This is the steel carrier of a glass-fronted stove door; 1,500 a year. Datum: the pane's centre, x right, z up, y back from its rear face.

The pane is 630 x 470. A 4.5 mm gasket, 10 wide, seals it round the window and wants 1–2 mm of squeeze. The firebox face is at y 25. Between it and the frame a 23 mm rope must be squeezed 10–30%. The rope's inner rim, welded on, is 516 x 280 inside, centred at z -12. The fire's mouth is 508 wide, z -133 to 78.

Pane retainers lie against the top and bottom at z ±238, each with M4 screws at x ±90 and ±270, y 15. Hinges are on studs at x -285 and -263, z -194 and 210; the latch bracket is on studs at x 299, z ±65 and ±195. The latch pulls with about 620 N. The rear faces the fire.

Both seals want one flat plate at a set distance from pane and firebox. With 3 mm S235 the front face sits 3 mm behind the pane, squeezing the gasket by 1.5 mm. The back is at y 6, leaving 19 mm for the rope: 17% squeeze.

The blank is laser-cut and bent once along the top and once along the bottom, 630 x 476 mm overall. The flanges run back to y 21. They stiffen the long edges against the rope and give the retainer screws a place out of sight. Their M4 threads are tapped in a jig after bending, clear of the bends.

The window is 514 x 241 mm, centred at z -12. That is wider than the mouth, yet stays within the rope's inner rim. The sides stay flat for the hinges and latch bracket. Rims and studs are welded on before painting.

CAD program (CadQuery, mm):

```python
"""Door frame. Here y starts 3 mm in front of the pane's rear face, so it reads 3 more than in the brief; x and z are the brief's."""

import cadquery as cq

SHEET = 2
STOUT = 3
GLASS = (630, 470)
GLASS_T = 4
GLASS_Y = -1
DOOR_Z = 340
DOOR_H = 480
WINDOW, WINDOW_Z = (514, 241), 328
GLASS_GAP = 3
DOOR_EDGE, DOOR_SCREW_Y, DOOR_SCREW_XS = 24, 18, (-270, -90, 90, 270)
FRAME_Y = GLASS_Y + GLASS_T + GLASS_GAP
FRAME_BACK, FRAME_H = FRAME_Y + STOUT, DOOR_H - 2 * SHEET


def block(y, height, r):
    """Block from y to the door's edge, as long as the glass, its two long edges at y rounded to r."""
    return (
        cq.Workplane("XY", origin=(0, y, 0))
        .box(GLASS[0], DOOR_EDGE - y, height, centered=(True, False, True))
        .edges("|X and <Y")
        .fillet(r)
    )


top = FRAME_H / 2
window = (
    cq.Workplane("XZ", origin=(0, FRAME_BACK, WINDOW_Z - DOOR_Z))
    .rect(*WINDOW)
    .extrude(STOUT)
)
frame = (
    block(FRAME_Y, FRAME_H, 2 * STOUT)
    .cut(block(FRAME_BACK, FRAME_H - 2 * STOUT, STOUT))
    .cut(window)
    .copyWorkplane(cq.Workplane("XY", origin=(0, 0, top)))
    .pushPoints([(x, DOOR_SCREW_Y) for x in DOOR_SCREW_XS])
    .hole(4)
)

result = frame
```
